- Datum: work spindle's axis x 0, y 0; tops of the guide blocks z 0; travel along y; mm.
- The part carries the work spindle of a mill-turn machine to and fro.
- Spindle: 300 diameter, hanging from a flange at z 160, twelve M12 on 340.
- Four size 45 roller blocks at x ±460, y ±250; M12, 80 along y by 100 across.
- Ball screw: x 275, z 0. Nut housing's foot at z 60; four M12 at x 225 and 325, y -3.5 and 36.5.
- Over the screw, a tail block and buffers rise to z 53. A motor bracket reaches z 107 and passes under the rear end, to y -80.
- Legs on both sides leave 1092; the floor below lies at z -105.
- Loads: 500 kg of work and spindle, 5 kN cutting, 8 kN feed.
- Flooded with coolant; 24 a year.

This is a bridge between two rails with a large hole in its middle. The spindle's barrel is therefore the core: 350 outside, bored 300 over 240 of height, with 20 mm keel ribs along the travel.

A 30 mm deck, its underside at z 115, joins the barrel to a hollow side box over each rail. The boxes' 42 mm soles take the block screws. Overall width is 1070, 11 clear of each leg.

The screw's side can't have deep ribs. Four shallow ones stop at z 65, over the tail block, and the deck alone passes over the motor bracket. On the free side, four deep ribs tie barrel and keel to the box. The offset screw yaws the carriage by 8 x 0.275 = 2.2 kN m, or 4.4 kN a pair of blocks.

Grey iron 300 from a foam pattern gives these ribs and boxes in one casting. The spindle's seat is bored square to the block pads.

The part in build123d (millimetres):

```python
"""Carriage. x and y are the brief's; z 0 lies 720 under the tops of the guide blocks, so the brief's z is this z less 720."""

import math
from dataclasses import dataclass
from functools import cache
from build123d import *

WALL, RIB, CORNER = 25, 20, 15  # outer walls, inner ribs, radius in cored corners
BLOCK_PAD = 55
LUG_T = 13
LUG_H = 14
LUG_GAP = 2
SET_SCREWS = (-20, 20)
LEAD_IN = 1
REAMER_UNDER = 0.01
DOWEL_HOLE = {10: 24, 16: 32}
PITCH = {6: 1, 8: 1.25, 10: 1.5, 12: 1.75, 16: 2, 20: 2.5, 24: 3, 30: 3.5}  # ISO 261 coarse
CLEAR = {6: 6.6, 8: 9, 10: 11, 12: 13.5, 16: 17.5, 24: 26}  # ISO 273 medium
HEAD = {6: 10, 8: 13, 10: 16, 12: 18, 16: 24, 24: 36}  # ISO 4762


@dataclass(frozen=True)
class Guide:
    """A flanged roller guide to DIN 645."""
    width: float
    height: float
    waist: float
    pitch: float
    screw: int
    hole: tuple  # diameter, counterbore, its depth
    top: float
    gap: float
    block: tuple  # length over the caps, steel length, flange width, body width, flange thickness
    pattern: tuple  # along, across
    thread: int
    grip: float  # iron under the heads of the block screws


G45 = Guide(45, 38, 32, 52.5, 12, (14, 20, 17), 60, 8, (153.2, 106, 120, 84, 15), (80, 100), 12, 36)


@dataclass(frozen=True)
class Feed:
    """A ball screw with its DIN 69051 nut, and what is sized by it."""
    d: float
    lead: float
    journal: float
    seat: float  # outside of the bearings
    tail_bearing: float  # width of the 6207 or 6206
    groove: float  # DIN 471
    nut: tuple  # body diameter, body length, flange diameter, flange thickness, over the flats
    nut_circle: float
    nut_screw: int
    housing: tuple  # width, axis to foot, screws across
    cover: float
    cover_circle: float
    nose: float  # of the buffer
    lock_nut: float
    tail: tuple  # width, axis to foot, screws across
    tail_screw: tuple  # thread, iron under the head
    seal: tuple  # DIN 3760: shaft, outside, width
    motor_face: float


F50 = Feed(50, 10, 35, 72, 17, 33, (75, 79, 110, 16, 85), 93, 10, (140, 60, 100), 106, 88, 74, 52, (160, 100, 116), (16, 45), (45, 62, 8), -185)
COVER_FACE = 16
BUFFER_L = 30
REACH = COVER_FACE + BUFFER_L
RECESS_DEEP = 5
HOUSING_PITCH = 40
HOUSING_GRIP = 32
Y_RAIL_X, Y_RAIL_AT, Y_SEAT, Y_SCREW = 460, 1265, 660, (275, 685, 720)
Y_BLOCKS = 250
CARRIAGE_AT = 1050
CARRIAGE_MIN = 770
PAD_RISE = 6
CARRIAGE_HALF, CARRIAGE_L, DECK_Z, KEEL_HALF, KEEL_Z, SOLE_T = 535, 700, (835, 865), 150, 640, 42
WORK_D, WORK_BOSS, WORK_CIRCLE, WORK_Z = 300, 380, 340, 880
SCREW_RIBS, SCREW_RIB_Z, DEEP_RIBS = (-45, 120, 230, 340), 785, (-210, -120, 120, 210)  # over the Y screw, and on the carriage's free side
CARRIAGE_EYES = [(x, y) for x in (-Y_RAIL_X, Y_RAIL_X) for y in (-120, 120)]
LOCK_PITCH = 50
COVER_X = (-500, -300, 300, 500)
COVER_INSET = 20
MANIFOLD_SCREWS = [(-50, 0), (50, 0)]
CARRIAGE_MANIFOLD = Pos(-250, 50 - CARRIAGE_L / 2, DECK_Z[1])
UP, DOWN = (Align.CENTER, Align.CENTER, Align.MIN), (Align.CENTER, Align.CENTER, Align.MAX)
WAYS = {"+X": (1, 0, 0), "-X": (-1, 0, 0), "+Y": (0, 1, 0), "-Y": (0, -1, 0), "+Z": (0, 0, 1), "-Z": (0, 0, -1)}


def across(y):
    """The plane at y, with x and z as its coordinates; it faces the rear."""
    return Plane.XZ.offset(-y)


def about(middle, half):
    return middle - half, middle + half


def window(u, v, r=0, mode=Mode.ADD):
    with Locations((sum(u) / 2, sum(v) / 2)):
        RectangleRounded(u[1] - u[0], v[1] - v[0], r, mode=mode) if r else Rectangle(u[1] - u[0], v[1] - v[0], mode=mode)


def outline(points, r=0):
    face = Face(Wire.make_polygon(points))
    add(face.fillet_2d(r, face.vertices()) if r else face)


def block(x, y, z, mode=Mode.ADD):
    with Locations((x[0], y[0], z[0])):
        Box(x[1] - x[0], y[1] - y[0], z[1] - z[0], align=Align.MIN, mode=mode)


def turned(profile):
    """A round piece from its (radius, z) section."""
    with BuildPart() as piece:
        with BuildSketch(Plane.XZ):
            outline(profile)
        revolve(axis=Axis.Z)
    return piece.part


def polar(circle, angles):
    return [(circle / 2 * math.cos(math.radians(a)), circle / 2 * math.sin(math.radians(a))) for a in angles]


def tapped(places, along, m, deep):
    return {"holes": [tuple(p) for p in places], "along": along, "d": round(m - PITCH[m], 1), "depth": deep + 3 * PITCH[m], "tap": m, "tap_depth": deep}


def drilled(places, along, d, depth, **more):
    return {"holes": [tuple(p) for p in places], "along": along, "d": d, "depth": depth, **more}


def dowelled(places, along, d, upper=0):
    """Dowel holes, drilled and reamed at once through the upper piece and into the lower when the joint has been aligned."""
    return drilled(places, along, d - REAMER_UNDER, upper + DOWEL_HOLE[d], together=True)


def sunk(places, along, m, depth, grip):
    """Clearance holes whose counterbores leave `grip` under the screws' heads."""
    return drilled(places, along, CLEAR[m], depth, counterbore=(HEAD[m] + 2, depth - grip))


def drill(table):
    """Cuts the holes of a table into the part that is being built."""
    tools = []
    for row in table:
        r, depth = row["d"] / 2, row["depth"]
        wide, deep = (row["tap"], row["tap_depth"]) if "tap" in row else row.get("counterbore", (row["d"], depth))
        tool = turned([(0, 0), (wide / 2, 0), (wide / 2, deep), *[(r, deep), (r, depth)] * (deep < depth), (0, depth)])
        tools += [tool.moved(Plane(p, z_dir=WAYS[row["along"]]).location) for p in row["holes"]]
    add(tools, mode=Mode.SUBTRACT)


def heading(frame, *local):
    """The name of a direction that is given in the frame."""
    v = (frame * Pos(*local)).position - frame.position
    return next(name for name, w in WAYS.items() if v.dot(Vector(w)) > 0.9)


Y_RAILS = [Plane((s * Y_RAIL_X, Y_RAIL_AT, Y_SEAT), (0, s, 0), (0, 0, 1)) for s in (-1, 1)]
CARRIAGE_BLOCKS = [Pos(0, s * Y_BLOCKS - Y_RAIL_AT, 0) * rail.location for rail in Y_RAILS for s in (-1, 1)]
CARRIAGE_MASTER = CARRIAGE_BLOCKS[:2]
CARRIAGE_SOLE = Y_SEAT + G45.top
Y_DRIVE = Plane(Y_SCREW, (-1, 0, 0), (0, 1, 0)).location
Y_NUT = REACH + F50.nut[3] + CARRIAGE_AT - CARRIAGE_MIN
Y_NUT_PAD = Y_SCREW[2] + F50.housing[1]
Y_NUT_Y = Y_SCREW[1] + Y_NUT + F50.nut[1] / 2 - CARRIAGE_AT


def on(frames, points):
    """The points, given in each of the frames."""
    return [frame * Pos(*p) for frame in frames for p in points]


def spots(frames, points):
    return [tuple(round(v, 3) for v in place.position) for place in on(frames, points)]


def pad_span(g):
    return -g.block[2] / 2 - LUG_GAP - LUG_T, g.block[2] / 2 + LUG_T


def set_screws(g, out):
    """Places on the set screws' lines, so far out from the block's flange."""
    return [(x, -g.block[2] / 2 - out, g.top - LUG_H / 2) for x in SET_SCREWS]


def lug_taps(g, master):
    return tapped(spots(master, set_screws(g, LUG_GAP + LUG_T)), heading(master[0], 0, 1, 0), 6, LUG_T + LUG_GAP)


def block_holes(g, above):
    return [(i * g.pattern[0] / 2, j * g.pattern[1] / 2, g.top + above) for i in (-1, 1) for j in (-1, 1)]


def housing_holes(f, nut, above=0):
    return [(i * f.housing[2] / 2, f.housing[1] + above, nut + (f.nut[1] + j * HOUSING_PITCH) / 2) for i in (-1, 1) for j in (-1, 1)]


def housing_dowels(f, nut, above=0):
    return [(i * f.housing[2] / 2, f.housing[1] + above, nut + f.nut[1] / 2) for i in (-1, 1)]


def housing_fixing(drive, f, nut, thick):
    """Screws and dowels for a nut housing, through a casting of that thickness."""
    down = heading(drive, 0, -1, 0)
    return [
        sunk(spots([drive], housing_holes(f, nut, thick)), down, 12, thick, HOUSING_GRIP),
        drilled(spots([drive], housing_dowels(f, nut, thick)), down, 8, thick, counterbore=(CLEAR[12], thick - HOUSING_GRIP)),  # pilot holes
        dowelled(spots([drive], housing_dowels(f, nut, HOUSING_GRIP)), down, 10, HOUSING_GRIP),
    ]


def block_pads(g, blocks, master):
    """Raised pads; on the master rail, set screws in a lug press each block against a datum edge."""
    (lo, hi), x = pad_span(g), about(0, BLOCK_PAD)
    with BuildPart() as pads:
        with Locations(*blocks):
            block(x, (lo, hi), (g.top, g.top + PAD_RISE))
        with Locations(*master):
            for y in ((lo, lo + LUG_T), (hi - LUG_T, hi)):
                block(x, y, (g.top - LUG_H, g.top))
    return pads.part


CARRIAGE_HOLES = [
    sunk(spots(CARRIAGE_BLOCKS, block_holes(G45, DECK_Z[1] - CARRIAGE_SOLE)), "-Z", 12, DECK_Z[1] - CARRIAGE_SOLE, G45.grip),
    lug_taps(G45, CARRIAGE_MASTER),
    *housing_fixing(Pos(0, -CARRIAGE_AT, 0) * Y_DRIVE, F50, Y_NUT, DECK_Z[1] - Y_NUT_PAD),
    tapped([(*p, WORK_Z) for p in polar(WORK_CIRCLE, range(15, 360, 30))], "-Z", 12, 24),
    tapped(spots([CARRIAGE_MANIFOLD], MANIFOLD_SCREWS), "-Z", 6, 14),
    tapped([(*p, DECK_Z[1]) for p in CARRIAGE_EYES], "-Z", 16, 30),
    tapped([(x, s * (CARRIAGE_L / 2 - COVER_INSET), DECK_Z[1]) for x in COVER_X for s in (-1, 1)], "-Z", 8, 14),
    *[tapped([(s * CARRIAGE_HALF, y, CARRIAGE_SOLE + PAD_RISE + SOLE_T / 2) for y in about(0, LOCK_PITCH)], way, 12, 20) for s, way in ((-1, "+X"), (1, "-X"))],
]


@cache
def carriage_casting():
    end, inner, sole, boss = CARRIAGE_L / 2, 2 * Y_RAIL_X - CARRIAGE_HALF, CARRIAGE_SOLE + PAD_RISE, WORK_D / 2 + WALL
    with BuildPart() as carriage:
        block((0, CARRIAGE_HALF), (-end, end), DECK_Z)
        block((inner, CARRIAGE_HALF), (-end, end), (sole, DECK_Z[0]))  # side box over the blocks
        with BuildSketch(Plane.YZ.offset(inner + RIB)):
            for y in ((RIB - end, -130), (-110, 110), (130, end - RIB)):
                window(y, (sole + SOLE_T, DECK_Z[0]), CORNER)
        extrude(amount=CARRIAGE_HALF, mode=Mode.SUBTRACT)
        with BuildSketch(Plane.YZ.offset(KEEL_HALF - RIB), Plane.YZ.offset(-RIB / 2)):  # slanting keel ribs
            outline([(-end, DECK_Z[0]), (130 - end, KEEL_Z), (end - 130, KEEL_Z), (end, DECK_Z[0])])
        extrude(amount=RIB)
        with Locations((0, 0, KEEL_Z)):
            Cylinder(boss, WORK_Z - KEEL_Z, align=UP)
        with Locations((0, 0, DECK_Z[0])):
            Cylinder(WORK_BOSS / 2, WORK_Z - DECK_Z[0], align=UP)
        mirror(about=Plane.YZ)
        for y in SCREW_RIBS:  # shallow cross ribs pass over the screw and its tail block; the deck alone passes over the motor
            block((0, inner), about(y, RIB / 2), (SCREW_RIB_Z, DECK_Z[0]))
        with BuildSketch(*[across(y - RIB / 2) for y in DEEP_RIBS]):  # deep ones tie the barrel to the free side
            outline([(0, DECK_Z[0]), (0, KEEL_Z), (-boss, KEEL_Z), (-inner, sole), (-inner, DECK_Z[0])])
        extrude(amount=-RIB)
        add(block_pads(G45, CARRIAGE_BLOCKS, CARRIAGE_MASTER))
        block(about(Y_SCREW[0], F50.housing[0] / 2), about(Y_NUT_Y, F50.nut[1] / 2), (Y_NUT_PAD, DECK_Z[0]))
        with Locations((0, 0, WORK_Z)):
            Cylinder(WORK_D / 2, WORK_Z - KEEL_Z, align=DOWN, mode=Mode.SUBTRACT)
            Cylinder(WORK_D / 2 + LEAD_IN, RECESS_DEEP, align=DOWN, mode=Mode.SUBTRACT)
    return carriage.part


with BuildPart() as carriage:
    add(carriage_casting())
    drill(CARRIAGE_HOLES)

result = carriage.part
```
